- Latch lever between a breaker's spring-loaded cradle and its light trip latch: it holds about 50 N and must let go when the trip latch moves away.
- Datum: its pivot, a 4 mm hardened pin that turns with it; y toward the cradle, z up.
- Cradle: 2 thick, rim radius 32 about y 33.5, z -14. Its step, 1.7 deep, meets the rim at y 5.8, z 2.0 and pushes upward at 60 degrees to y.
- Trip latch: a blade 1.2 thick, top edge at z -1, front face at y -17.4. It swings away toward -y. The overlap must be small and repeatable.
- Return spring: 5.5 outside, 1.2 N, pushing up at y -11, z -0.5.
- Turn needed: 11 degrees.
- It must release even with dry, worn faces, for 10,000 operations.
- 4,000 a year.

Release has to be certain, so the geometry comes first. With a tooth face flat on the step, the cradle's push would pass 4.0 from the pivot. Friction on the tooth would act at 4.6 and friction on the pin at 2, and the return spring holds back 1.2 x 11 = 13 N mm, so the sear would give way only up to a friction of (50 x 4 - 13)/(50 x (4.6 + 2)) = 0.57.

That would miss the need for dry, worn faces: dry hard steel can stick with a friction of about 0.78. So the tooth's face is tilted 15 degrees off the cradle's step, opening toward the tooth's tip, and the step's edge at the rim bears on it. The push then passes 5.1 from the pivot and its friction 3.4, which gives (50 x 5.1 - 13)/(50 x (3.4 + 2)) = 0.9.

The other end reaches about 17.7 out, so the trip latch carries only 50 x 5.1/17.7 = 14 N; a flat tooth face would leave it 11 N, but might stick. There the ledge covers 0.6 of the blade. A shoulder beside it drops 1.5 and stops the blade, which fixes that overlap. The tooth takes 0.9 of the cradle's step.

The sear is cut by laser from 3 mm 16MnCr5, wider than the 2 mm cradle, so some sideways play does no harm. It is case-hardened, then tooth, ledge and bore are ground, because these faces set the trip force and must not wear. The 3.99 bore grips the 4 mm pin. A 3 wide peg keeps the spring in place.

The part in CadQuery (millimetres):

```python
"""Sear. Hooks over the cradle's step, and passes over a quarter of its push to the top of the trip latch.
That push has an arm of 5.1, its friction one of 3.4 and the pin's friction one of 2. Against the return spring as well,
the freed sear gives way up to a friction of about 0.9."""

from math import cos, radians, sin
import cadquery as cq

T_THIN = 1.2
T_HEAVY = 3
PEG_LENGTH = 3
CASE_SPLIT = 58
CRADLE_AT = (13.5, 56)
CRADLE_RIM = 32
STEP_ANGLE = 150
STEP_BITE = 0.9
TOOTH_TILT = 15  # between the tooth's face and the cradle's step, for release with dry faces
SEAR_AT = (-20, 70)
SEAR_HUB = 4.2
SEAR_TOP = 7
SEAR_ROOT = CRADLE_RIM + 0.3
SEAR_BITE = 0.6
SEAR_BORE = 3.99
TRIP_AT = (-38, CASE_SPLIT)
TRIP_SPRING = (5.5, 0.45, 10)
TRIP_SPRING_Y = 7
TRIP_TAIL = (10, 3)
CATCH = (10, 11)


def swung(point, angle, about=(0, 0)):
    """A point of a piece that is turned by angle about its origin, which lies at about."""
    c, s = cos(radians(angle)), sin(radians(angle))
    return about[0] + point[0] * c - point[1] * s, about[1] + point[0] * s + point[1] * c


def less(a, b):
    return a[0] - b[0], a[1] - b[1]


stock = 0


def tooth(r, rise):
    return swung((r, -rise), STEP_ANGLE, less(CRADLE_AT, SEAR_AT))


def tooth_face(r):
    """The face touches the step's edge at the rim, and opens from there toward the tooth's tip."""
    return tooth(r, (CRADLE_RIM - r) * sin(radians(TOOTH_TILT)) / cos(radians(TOOTH_TILT)) - stock)


y, z = less(TRIP_AT, SEAR_AT)
face, ledge, spring, seat = y + T_THIN / 2, z + CATCH[1], y + TRIP_SPRING_Y, z + TRIP_TAIL[1] / 2 + TRIP_SPRING[2]
tip, half = CRADLE_RIM - STEP_BITE, PEG_LENGTH / 2

# Corners in y and z; a third number rounds that corner.
corners = [
    (-SEAR_HUB, -SEAR_HUB, 2.5), (*tooth(SEAR_ROOT, -7), 3), tooth_face(SEAR_ROOT), tooth_face(tip), (*tooth(tip, 4), 1.5),
    (6, SEAR_TOP, 3), (face - SEAR_BITE, SEAR_TOP - 2, 1.5), (face - SEAR_BITE, ledge - stock), (face, ledge - stock), (face, ledge - 1.5),
    (face + 2.5, ledge - 1.5, 0.5), (face + 3, seat), (spring - half, seat), (spring - half, seat - 2, 0.5),
    (spring + half, seat - 2, 0.5), (spring + half, seat), (-SEAR_HUB, seat, 0.5),
]

sear = cq.Workplane("YZ").polyline([c[:2] for c in corners]).close().extrude(T_HEAVY / 2, both=True)
for corner in corners:
    if len(corner) > 2:
        sear = sear.edges(cq.selectors.NearestToPointSelector((0, corner[0], corner[1]))).fillet(corner[2])

sear = sear.cut(cq.Workplane("YZ").circle(SEAR_BORE / 2).extrude(T_HEAVY, both=True))

result = sear
```
